Needed: the fixed anchor for a wheel rocker's oil damper, in an indoor delivery robot. It stands between floor plate and deck, and helps to join them.

- Floor plate top: height 0. Deck underside: 155.24 mm. Each plate is 4.76 thick, with a 6.6 hole on the post's axis.
- The damper's upper eye has a steel sleeve 12 across and 18 long, with a bore for M6. Its axis is level, points across the robot and crosses the post's axis at a height of 130.24. The sleeve's end bears on the post's side.
- The damper, when locked, pushes or pulls with up to 1.5 kN, along a line 54° to the floor, in the fore-and-aft plane.
- The floor's opening for a castor begins 16.7 from the post's axis.

Two go in each robot, 6,000 a year.

The eye needs a flat face to bear on and a thread behind it. Hexagon bar gives both, so I use 6061-T6, 15.875 across flats, faced to 155.24 and tapped M8 in both ends. An M6 hole runs through two opposite flats at 130.24, so one part serves on either side of the robot.

The eye's middle stands 9 + 7.9 = 16.9 mm off the post's axis. The upright part of the 1.5 kN, 1,220 N, therefore bends the post sideways with 21 N m. At the section weakened by the cross hole that gives about 75 MPa. The level part adds about 48 fore and aft. Together they stay below half of the alloy's 275 MPa.

The level part, 880 N, also twists the post with 15 N m, which only friction under its ends resists. The upper end, close to the eye, takes 12 of that. An M6 screw at 9 kN would hold only about 8 there, with a friction of 0.15 at a mean radius of 6 mm, and the post could turn and work loose. Both ends are therefore tapped M8, for screws M8 x 16 that reach 11 mm into the post. Tightened to 25 N m, or about 17 kN, each end holds 15 N m. These screws don't pass the plates' 6.6 holes, so I ask the designers of floor plate and deck to open the holes on this post's axis to 9 mm.

The corners reach 9.2 from the axis, which leaves over 7 mm to the castor's opening.

The model, in CadQuery:

```python
"""Damper post."""

import math
import cadquery as cq

PLATE = 4.76
FLOOR_Z = 30
DECK_Z = 190
FLOOR_TOP = FLOOR_Z + PLATE
DAMPER_HEAD = (100, 165)
POST_THREAD, POST_DRILL = 14, 18  # depths of the M8 thread and of its drilled hole, in both ends
POST_FLATS = 15.875
FRAME_POST_L = DECK_Z - FLOOR_TOP

length = FRAME_POST_L
flats = POST_FLATS
sides = 6
cross = (6, DAMPER_HEAD[1] - FLOOR_TOP)

post = (
    cq.Workplane("XY")
    .polygon(sides, flats / math.cos(math.pi / sides))
    .extrude(length)
    .faces(">Z")
    .workplane()
    .cboreHole(6.8, 8, POST_THREAD, depth=POST_DRILL)
    .faces("<Z")
    .workplane()
    .cboreHole(6.8, 8, POST_THREAD, depth=POST_DRILL)
)
post = post.cut(
    cq.Workplane("XZ", origin=(0, 0, cross[1])).circle(cross[0] / 2).extrude(flats, both=True)
)

result = post
```
